In a robot's first axis, a motor pinion off to one side drives a hollow reducer through this gear. Cables pass through its middle.

Heights count from the seat on the reducer's input ring, radii from the axis.

- Input ring: spigot 119.94 mm across and 8 mm high; flat seat 152 mm across; six M8 threads on a 134 mm circle.
- Pinion: 24 teeth, module 2, unshifted, 153 mm from the axis. Its teeth reach from 2 mm below the seat to 24 mm above.
- Housing wall at radius 138 mm; fixed bosses 29 mm above the seat.
- Torque on this gear: 188 Nm steady, 473 Nm peak, both ways, at up to 580 rpm in oil.
- 1,500 a year.

The centre distance settles the teeth: 2 × 153 / 2 − 24 = 129, so the gear is 262 mm across its tips and clears the wall by 7 mm. The peak puts 473 / 0.129 = 3.7 kN on a tooth. With a 22 mm face the root sees 3,700 / (22 × 2) × 4.2 = 350 MPa, which case-hardened 16MnCr5 bears in both directions.

Only the rim needs the full 22 mm. Inside it the web is 12 mm thick, so the M8 heads, 8 mm high, end 2 mm below the rim's top. This also takes weight off a part that must speed up with the motor.

The bore slips over the ring's spigot and has to centre the teeth, and the six 9 mm holes only clamp. A plain 120 mm bore would centre them too loosely: 0.06 mm of play lets the gear sit 0.03 mm off the axis, which takes 2 × 0.03 × tan 20° = 0.022 mm of the 0.024 mm of backlash and leaves next to nothing for the run-out of the teeth. So the bore is ground 0.01 to 0.02 mm over the ring's measured spigot, which costs 0.007 mm of backlash at most, and the gear stays with that ring. It is drawn at 119.955 mm, for a spigot of 119.94 mm. I turn and drill the blank, hob it, case harden it, and grind the seats and flanks afterwards, because hardening moves a thin ring.

CAD program (CadQuery, mm):

```python
"""Centre gear."""

import math
import cadquery as cq

LEAD = 0.8  # lead-in chamfer
CLEARANCE = 9  # for the M8 screws


def polar(radius, angle):
    return radius * math.cos(math.radians(angle)), radius * math.sin(math.radians(angle))


BACKLASH = 0.012  # off the thickness of each tooth, on this gear and on its pinion
MODULE, TEETH = 2, 129
CENTRE_GEAR_WIDTH = 22
WEB = 12
SPIGOT_D = 119.94  # on the reducer's input ring
CENTRE_GEAR_BORE = SPIGOT_D + 0.015  # it centres the teeth: ground 0.01 to 0.02 over the ring's measured spigot
SCREWS, SCREWS_PCD = 6, 134


def tooth_outline():
    """Involute teeth of 20 degrees, the first on the x axis."""
    pressure, pitch_r = math.radians(20), MODULE * TEETH / 2
    tip = pitch_r + MODULE
    base, root = pitch_r * math.cos(pressure), tip - 2.25 * MODULE
    half = (math.pi / 2 - BACKLASH / MODULE) / TEETH + math.tan(pressure) - pressure
    radii = [root + (tip - root) * k for k in (0, 0.4, 1)]
    flank = [(r, math.degrees(half - math.tan(math.acos(base / r)) + math.acos(base / r))) for r in radii]
    step, foot = 360 / TEETH, flank[0][1]
    outline = cq.Workplane("XY").moveTo(*polar(root, -foot))
    for k in range(TEETH):
        rising, falling = ([polar(r, k * step + way * a) for r, a in flank] for way in (-1, 1))
        outline = (
            outline.threePointArc(rising[1], rising[2])
            .threePointArc(polar(tip, k * step), falling[2])
            .threePointArc(falling[1], falling[0])
            .lineTo(*polar(root, (k + 1) * step - foot))
        )
    return outline.close()


# bore with its lead-in, and the recess above the web
hollow = (
    cq.Workplane("XZ")
    .polyline([
        (0, 0),
        (CENTRE_GEAR_BORE / 2 + LEAD, 0),
        (CENTRE_GEAR_BORE / 2, LEAD),
        (CENTRE_GEAR_BORE / 2, WEB),
        (112, WEB),
        (116, CENTRE_GEAR_WIDTH),
        (0, CENTRE_GEAR_WIDTH),
    ])
    .close()
    .revolve(360, (0, 0, 0), (0, 1, 0))
)

screw_holes = (
    cq.Workplane("XY")
    .polarArray(SCREWS_PCD / 2, 0, 360, SCREWS)
    .circle(CLEARANCE / 2)
    .extrude(CENTRE_GEAR_WIDTH)
)

result = tooth_outline().extrude(CENTRE_GEAR_WIDTH).cut(hollow).cut(screw_holes)
```
